The inner arm of a lifting manipulator is a deep tube with a lighter chord running below it. Between them, 440 mm from the arm's hinge, one upright piece must make the two bend together.

- Upper neighbour: the arm tube, 60 mm wide, with corners rounded by 10 mm; the middle 40 mm of its underside is flat.
- Lower neighbour: the chord, 40 x 40 mm with a 4 mm wall and corners rounded by 8 mm; its top, flat over the middle 24 mm, is 133 mm below the arm tube.
- Both lie level and in the same vertical plane.
- At worst the whole shear of the loaded arm, 1.5 kN, passes through this piece, either way.
- People will grab the chord and bump it sideways.
- All are mild steel and are painted together; no pocket may hold water.

Quantity: 120 a year.

Strength hardly matters here: 1.5 kN on the 5.3 cm² of a 40 x 40 x 4 mm tube is under 3 MPa. Bending adds more. The strut ties the two tubes together for about 350 mm of the arm: half the way to the hinge, and half the 265 mm to where the chord turns up. Their axes are 213 mm apart, so it passes about 1.5 x 350 / 213 = 2.5 kN lengthwise from one to the other. Even if one end took all of that over 133 mm, 330 N m on the tube's section modulus of 5.5 cm³ would be 60 MPa, a quarter of S235's yield. What counts is a stiff joint at both ends, up and down and sideways.

So I use the chord's own section, in S235. At the lower end its side walls stand over the chord's side walls, and force passes from wall to wall without bending the chord's top face. The chord's rounded corners fall away under these walls, by 1 mm at their inside and 8 mm at their outside, so the two side seams are groove welds, filled through the whole wall, and not fillets. At the upper end the 40 mm tube just covers the flat of the arm's underside. The 10 mm left on each side is rounded, but falls only 0.8 mm in the first 4 mm, which is room for a fillet weld. A flat bar would carry the shear as well, but would give way to a sideways bump.

Both neighbours are level, and flat in the middle where the ends bear, so the ends are sawn square at 133 mm, with no coping. Welding all round closes the tube against water.

The model, in build123d:

```python
"""Truss strut. It lies along X here, with its lower end at x = 0."""

from collections import namedtuple
from math import radians, tan
from build123d import *

Tube = namedtuple("Tube", "w h wall")  # corners are 2 x wall outside
ARM_TUBE = Tube(60, 120, 5)
BRACE_TUBE = Tube(40, 40, 4)
ARM_TOP = 2548
CHORD_Z, TAIL_Z = 2275, ARM_TOP - ARM_TUBE.h - BRACE_TUBE.h / 2
STRUT_L = TAIL_Z - CHORD_Z


def tube_section(size, plane=Plane.YZ):
    with BuildSketch(plane) as section:
        RectangleRounded(size.w, size.h, 2 * size.wall)
        RectangleRounded(size.w - 2 * size.wall, size.h - 2 * size.wall, size.wall, mode=Mode.SUBTRACT)
    return section.sketch


size = BRACE_TUBE
x0 = 0
x1 = STRUT_L
start = 0
end = 0

with BuildPart() as bar:
    extrude(Pos(x0 - size.h, 0, 0) * tube_section(size), amount=x1 - x0 + 2 * size.h)
    split(bisect_by=Plane((x0, 0, 0), z_dir=(1, 0, -tan(radians(start)))), keep=Keep.TOP)
    split(bisect_by=Plane((x1, 0, 0), z_dir=(1, 0, -tan(radians(end)))), keep=Keep.BOTTOM)

result = bar.part
```
